Design the rear lever of a pair that pinches a burette, sharing one pivot and spring. Use the pivot axis as datum: x outward, z toward user, z = 0 at the clamp body's rear rim, jaw shut.

- Bearing: 11.95 mm sleeve, z = −13.15 to 6.35; this lever turns between a washer at z = −13.15 and the front lever at −1.85.
- Soft sleeve: bore 6.3 × 16 mm, at (30.8, 49.2), z = 5.3.
- Shut stop: wall through (15.4, 0) and (24.9, 53.8). The arm passes below z = 4.2.
- Open stop at 37°: 3 mm radius peg at (−19.5, 0), down to z = −5; 70 N.
- Front lever's hub: radius 13.3 mm, z = −1.4 to 6.2. Its arm, z = 0 to 3, has its inner edge on a line from the pivot at −38° shut and −1° open; a 4 mm blend, up to z = 3.5, joins that edge to the hub.
- Its 4 mm wide catch, (−8.5, 10.9) to (1.7, 17.2), z = 0 to 3, must retain this arm.
- Spring: 22 mm outside, 16.9 mm bore wound, 911 N mm; leg at z = −9.9 from (3, −9.3) to (−8.4, −13).
- Fingers: at most 16 N to open; 25 N abuse.
- Splashes; 40,000 a year.

The difficulty is the step between levels: the glass is gripped in front, but the bearing and most of the spring lie behind the other hub. A cup reaches back to them, ending 13 mm behind the arm, and a tapered gusset joins it to the 3 mm arm.

I die cast the lever in aluminium A380, with post, tab and cup along the pull. The reamed 12 mm bore bears over 11 mm, which limits tilt at the post.

The cup has a 1.5 mm floor and a 15 mm arbor inside the coil. Its tail holds the spring leg and meets the peg. Above the rim, the arm is cut back to 13.9 mm radius, leaving 0.6 mm round the front hub.

The finger crook stands 70 mm out, so full spring torque takes 911/70 = 13 N. At 25 N the arm sees about 30 MPa. Its outer edge runs 0.6 mm inside the catch, and a round pad under the post meets the body wall.

CAD program (FreeCAD, mm):

```python
"""Rear lever."""

import math

import FreeCAD as App
import Part
from FreeCAD import Vector

DRAFT, CORE_DRAFT, DEEP_DRAFT, EDGE_R, ROOT_R = 2, 3, 1.5, 0.6, 0.5
Z_AXIS = Vector(0, 0, 1)
POST = Vector(81, 55, 0)
CORNER_R = 7
END_LEAN = 10
POST_D, POST_TOP, POST_CORE_D, POST_CORE_Z = 7, 21, 4, 11
KNURLS, KNURL_R, KNURL_H, KNURL_L = 6, 0.9, 0.3, 11
END_TURN = App.Rotation(Z_AXIS, -END_LEAN)
END_TOP = POST + END_TURN.multVec(Vector(CORNER_R, 0, 0))
PIVOT_X = 63
BORE_D = 12
ARM_ANGLE, ARM_W, ARM_T, SPUR_L, NOTCH_L, BAY_R = 38, 8.5, 3, 39.2, 35, 13  # the arm's inner edge runs through the pivot
PAD_R, PAD_Z, PAD_SETBACK = 6.6, 5.3, 3.5
JAW = END_TOP + END_TURN.multVec(Vector(PAD_R, -PAD_SETBACK, 0)) - Vector(PIVOT_X, 0, 0)  # the pad rests on the end wall
TAB_FOOT, TAB_KNEE, TAB_TIP, TAB_LIP, TAB_CROOK, TAB_ROOT = TAB = [
    Vector(41.5, 40.3, 0), Vector(54.3, 42.5, 0), Vector(63.8, 55.4, 0),
    Vector(61.6, 56.9, 0), Vector(52.8, 46.1, 0), Vector(40.5, 45, 0)]
TAB_H, TAB_RADII = 10, (1.1, 8, 1.1, 1.1, 4, 1.1)
HUB_R, CUP_R, CUP_H, HUB_GAP = 13.3, 15.3, 7.8, 2
HUB_PLAY = 0.6
HUB_BLEND_R = 4
FLARE_L = 26
FLARE_W = 11.2
CUP_DEPTH, FLOOR, POCKET_R, ARBOR_D, GUSSET_LEAN = 13, 1.5, 11.7, 15, 15
WIRE = 2
COIL_R = 9.75
LEG_L, LEG_ANGLE, LEG_PLAY = 12, 72, 0.2
TAIL_L = 13.5
TAIL_R = 3


def drafted(depth, angle=DRAFT):
    """How far a wall leans over its depth."""
    return depth * math.tan(math.radians(angle))


def along_arm(length, across=0):
    return App.Rotation(Z_AXIS, ARM_ANGLE).multVec(Vector(length, across, 0))


def rounded_polygon(*corners):
    """A closed wire from (point, radius) pairs."""
    bends = []
    for i, (point, r) in enumerate(corners):
        back = (corners[i - 1][0] - point).normalize()
        ahead = (corners[(i + 1) % len(corners)][0] - point).normalize()
        half = back.getAngle(ahead) / 2
        reach = r / math.tan(half)
        middle = point + (back + ahead).normalize() * (r / math.sin(half) - r)
        bends.append((r, point + back * reach, middle, point + ahead * reach))
    edges = []
    for i, (r, start, middle, end) in enumerate(bends):
        if r:
            edges.append(Part.Arc(start, middle, end).toShape())
        edges.append(Part.LineSegment(end, bends[(i + 1) % len(bends)][1]).toShape())
    return Part.Wire(edges)


def prism(corners, height, angle=DRAFT):
    """A solid on anticlockwise (point, radius) pairs; its walls lean in over its height."""
    lean = drafted(abs(height), angle)
    far = []
    for i, (point, r) in enumerate(corners):
        before = (point - corners[i - 1][0]).normalize()
        after = (corners[(i + 1) % len(corners)][0] - point).normalize()
        n1, n2 = Z_AXIS.cross(before), Z_AXIS.cross(after)
        inset = (n1 + n2) * (lean / (1 + n1.dot(n2)))
        if r:
            r += -lean if before.cross(after).z > 0 else lean
        far.append((point + inset + Vector(0, 0, height), r))
    return Part.makeLoft([rounded_polygon(*corners), rounded_polygon(*far)], True, True)


def turned(*corners):
    """A solid of revolution about Z from (distance, height, corner radius) triples."""
    profile = rounded_polygon(*((Vector(x, 0, z), r) for x, z, r in corners))
    return Part.Face(profile).revolve(Vector(0, 0, 0), Z_AXIS, 360)


def round_top(solid, z, r):
    return solid.makeFillet(r, [e for e in solid.Edges if e.CenterOfMass.z > z - 1e-5])


def post():
    """The post on its pad."""
    return turned((0, 0, 0), (PAD_R, 0, 0), (PAD_R - drafted(PAD_Z), PAD_Z, EDGE_R), (POST_D / 2, PAD_Z, ROOT_R),
                  (POST_D / 2 - drafted(POST_TOP - PAD_Z, DEEP_DRAFT), POST_TOP, 2), (0, POST_TOP, 0))


def knurl():
    ribs = []
    for i in range(KNURLS):
        turn = App.Rotation(Z_AXIS, i * 360 / KNURLS)
        foot = turn.multVec(Vector(POST_D / 2 + KNURL_H - KNURL_R, 0, PAD_Z))  # they bite into the sleeve
        ribs.append(Part.makeCone(KNURL_R, KNURL_R - drafted(KNURL_L, DEEP_DRAFT), KNURL_L, foot))
    return ribs


def post_core():
    return turned((0, 0, 0), (POST_CORE_D / 2, 0, 0),
                  (POST_CORE_D / 2 - drafted(POST_CORE_Z, CORE_DRAFT), POST_CORE_Z, 1), (0, POST_CORE_Z, 0))


def lever_arm():
    """Flat arm with its finger tab, pad and post."""
    spur = along_arm(SPUR_L)
    flat = prism([(Vector(0, 0, 0), 0), (spur, 1), (Vector(spur.x, TAB_FOOT.y - 1.5, 0), BAY_R),
                  (TAB_FOOT + Vector(3, 0.7, 0), 0), (TAB_ROOT + Vector(3, 0.1, 0), 0),
                  (Vector(JAW.x + PAD_R, TAB_ROOT.y - 0.3, 0), 2.5), (JAW + Vector(PAD_R - 0.5, 0, 0), 0),
                  (JAW - Vector(PAD_R - 0.3, 0, 0), 0), (along_arm(NOTCH_L, ARM_W), 1), (along_arm(FLARE_L, ARM_W), 20),
                  (along_arm(0, FLARE_W), 0)], ARM_T)
    flat = round_top(flat, ARM_T, EDGE_R)
    tab = round_top(prism(list(zip(TAB, TAB_RADII)), TAB_H, DEEP_DRAFT), TAB_H, EDGE_R)
    knurled_post = post().fuse(knurl()).removeSplitter().translated(JAW)
    arm = flat.fuse([tab, knurled_post]).removeSplitter()
    return arm.cut(post_core().translated(JAW))


def arm_root(length):
    return [(Vector(0, 0, 0), 0), (along_arm(length), 0), (along_arm(length, ARM_W), 0), (along_arm(0, FLARE_W), 0)]


def along_leg(length, r, height, angle, shift=0):
    """A strip along the rear spring leg, of half-width r at z = 0; its walls lean in over its height."""
    x = COIL_R - shift
    wires = []
    for z, w in ((0, r), (height, r - drafted(abs(height), angle))):
        wires.append(Part.Wire([
            Part.LineSegment(Vector(x + w, -length, z), Vector(x + w, 0, z)).toShape(),
            Part.Arc(Vector(x + w, 0, z), Vector(x, w, z), Vector(x - w, 0, z)).toShape(),
            Part.LineSegment(Vector(x - w, 0, z), Vector(x - w, -length, z)).toShape(),
            Part.Arc(Vector(x - w, -length, z), Vector(x, -length - w, z), Vector(x + w, -length, z)).toShape()]))
    return Part.makeLoft(wires, True, True).rotated(Vector(0, 0, 0), Z_AXIS, -LEG_ANGLE)


def spring_pocket(depth):
    # the leg bears on its outer wall
    groove = along_leg(LEG_L, WIRE / 2 + LEG_PLAY + drafted(depth - 1, CORE_DRAFT), depth, CORE_DRAFT, LEG_PLAY)
    groove = round_top(groove, depth, ROOT_R)
    # room for the coil round an arbor
    pocket = turned((ARBOR_D / 2, 0, 0), (POCKET_R + drafted(depth, CORE_DRAFT), 0, 0), (POCKET_R, depth, 1),
                    (ARBOR_D / 2 + drafted(depth), depth, 1))
    return pocket.fuse(groove).removeSplitter()


def cup_pocket():
    pocket = spring_pocket(CUP_DEPTH - FLOOR - HUB_GAP)
    return pocket.mirror(Vector(0, 0, 0), Z_AXIS).translated(Vector(0, 0, -HUB_GAP))


bored = True

rim = Vector(0, 0, -HUB_GAP)

# gusset from the arm to the cup; its sides lean in from the edges of the arm
gusset = prism(arm_root(FLARE_L), -CUP_H, GUSSET_LEAN)
gusset = gusset.common(Part.makeCone(HUB_R, FLARE_L - 1, CUP_H, Vector(0, 0, -CUP_H)))
lever = lever_arm().fuse(gusset).removeSplitter()

# clears the front lever's hub and the blend at its arm
clear_h = HUB_GAP + ARM_T
flare = drafted(clear_h, CORE_DRAFT)
lever = lever.cut([
    Part.makeCone(HUB_R + HUB_PLAY, HUB_R + HUB_PLAY + flare, clear_h, rim),
    Part.makeCone(HUB_BLEND_R, HUB_BLEND_R + flare, clear_h, rim + along_arm(HUB_R - 1, -1.5))])

# the cup narrows to a cone at its back
cup = turned((0, -CUP_DEPTH, 0), (POCKET_R, -CUP_DEPTH, 0), (CUP_R - drafted(CUP_H), -CUP_H, 0),
             (CUP_R, -HUB_GAP, 0), (0, -HUB_GAP, 0))
tail = along_leg(TAIL_L, TAIL_R, HUB_GAP - CUP_DEPTH, DRAFT).translated(rim)
lever = lever.fuse([cup, tail]).removeSplitter()
lever = lever.cut(cup_pocket())
if bored:
    lever = lever.cut(Part.makeCylinder(BORE_D / 2, CUP_DEPTH + 1, Vector(0, 0, -CUP_DEPTH - 1)))

result = lever.removeSplitter()
Part.show(result)
```
